Chips and coolant must be kept out of a gripper's drive where its two jaws leave the housing. Measured from the gripper's axis, the housing's front is 38 mm wide and 88 mm high, with a pocket of 16.2 x 79 mm and a 25 mm bore open in its middle, and M3 threads 13.5 mm to each side and 35 mm up and down. Each jaw is 12 mm wide where it passes the front, sweeps from 12 to 35 mm off the axis within the first 2 mm, and has a body 15.6 mm wide that ends 0.5 mm behind the front; the part goes on over the jaws, and 300 are needed a year. Inside the housing, each jaw's body and hub part the drive from the pocket's outer end, which drains through a 9 mm hole in the housing's side; a 3 mm hole drains the bore.

A flat sheet does the job for all but coolant and the fine chips in it: 2 mm stainless steel 304, laser cut, with no bends. At 35 x 85 mm it covers the pocket and the round bore and stays 1.5 mm inside the housing's edges.

Each jaw gets its own window, so the sheet between them closes the middle, where the drive lies. A window runs from 11 to 37.5 mm off the axis, which leaves 1 mm inside and 2.5 mm outside the jaw's sweep. It is 14 mm wide, 1 mm clear of the jaw on each side. The wider body behind overlaps it by 0.8 mm a side, so a chip has no straight way in beside the jaw.

Outside a shut jaw, though, the window stands open for some 15 mm. Chips that enter there land on the jaw's back, and the jaw's body and hub, not the sheet, keep them from the drive. Small ones wash out through the 9 mm hole; long ones can lodge there and must be picked out with a hook, once the gripper is empty and both its air lines are vented, for an opening jaw narrows the gap to 2.5 mm.

Nor does the sheet seal. Coolant, and fine chips with it, seeps past the jaws into the bore and wets the drive before it leaves by the 3 mm hole, so the need to keep them out is missed. The housing must get an M5 hole into the bore, ahead of the drive, for sealing air that blows out past the jaws; how much air that takes must be tried under coolant.

The windows' corners have a 1 mm radius and lie beside the jaw. Four 3.4 mm holes take the M3 screws, and the cover comes off forwards over the bare jaws for service.

The part in build123d (millimetres):

```python
"""Chip cover. A sheet over the whole mouth of the pocket, with a window for each jaw."""

from build123d import *

M3_CLEAR = 3.4
JAW_W = 12
COVER_W, COVER_H, COVER_T, COVER_R = 35, 85, 2, 2
WINDOW_W, WINDOW_INNER, WINDOW_OUTER, WINDOW_R = JAW_W + 2, 11, 37.5, 1     # edges from the axis; the round corners lie beside the jaw
COVER_SCREWS = [(x, z) for x in (13.5, -13.5) for z in (35, -35)]

middle = (WINDOW_INNER + WINDOW_OUTER) / 2
with BuildPart() as cover:
    with BuildSketch():
        RectangleRounded(COVER_W, COVER_H, COVER_R)
        with Locations((0, middle), (0, -middle)):
            RectangleRounded(WINDOW_W, WINDOW_OUTER - WINDOW_INNER, WINDOW_R, mode=Mode.SUBTRACT)
        with Locations(*COVER_SCREWS):
            Circle(M3_CLEAR / 2, mode=Mode.SUBTRACT)
    extrude(amount=COVER_T)

result = cover.part
```
